- This part ties a head's thin spring beam to the tip of a disk drive's arm.
- Datum: axis of the arm's hole, z = 0 on the arm's face, disk toward −z, head toward −x.
- Arm: 2.2 mm through hole in a tip 1.34 thick, or 1.14 on the top arm. On the middle arm a second such part enters the same hole from the other face.
- Arm tip: ends at x −2.6 and is about 5 wide.
- Beam: 0.05 thick, lies on the disk side, has a 2.2 hole on the axis. Its spring, 2.6 wide over both legs, must start at a firm edge at x −4.2.
- Disk: 0.58 from the arm's face.
- Load: 25 mN from the head at x −11.2, about 0.1 N sideways in a seek, and about 0.2 N in a 300 g knock.
- Clean chamber; the joint must not shed particles or creep.
- 8,000,000 a year.

A screw has no room in 0.58 mm, and glue could creep and let the head drift. So the plate carries a collar that is swaged into the arm: it slips in at 2.16 diameter, and a ball pushed through its 1.96 bore widens it until it grips.

Stainless 304 draws well enough for a collar wall of 0.1 and hardens as it is worked. The collar is 0.4 high. Two of them meet in a 1.34 hole with 0.54 between them.

The plate is 0.2 thick, which with the beam leaves 0.33 to the disk. Its front edge lies at x −4.2 and is 4 wide before its corners are rounded, so it backs both spring legs fully. The beam is welded to it. A 1.1 × 3.4 slot at the arm's end takes out 6 mg. Piercing, drawing and blanking follow each other in one strip die.

The model, in CadQuery:

```python
"""Swage plate. z = 0 lies on the arm. The collar slips into the arm's hole, and a ball then widens it until it grips."""

import cadquery as cq

PLATE_T = 0.2
SWAGE_D = 2.2
COLLAR_D = SWAGE_D - 0.04
COLLAR_H = 0.4
HINGE = (-4.2, -5.3)

plate = (
    cq.Workplane("XY")
    .polyline([
        (HINGE[0], -2),
        (HINGE[0] + 0.9, -2.9),
        (2.8, -2.9),
        (2.8, 2.9),
        (HINGE[0] + 0.9, 2.9),
        (HINGE[0], 2),
    ])
    .close()
    .extrude(-PLATE_T)
    .edges("|Z")
    .fillet(0.5)
)

collar = cq.Workplane("XY").circle(COLLAR_D / 2).extrude(COLLAR_H)

bore = (
    cq.Workplane("XY", origin=(0, 0, -PLATE_T))
    .circle((COLLAR_D - PLATE_T) / 2)
    .extrude(PLATE_T + COLLAR_H)
)

window = (
    cq.Workplane("XY", origin=(-3, 0, -PLATE_T))
    .rect(1.1, 3.4)
    .extrude(PLATE_T + COLLAR_H)
    .edges("|Z")
    .fillet(0.3)
)

result = plate.union(collar).cut(bore).cut(window)
```
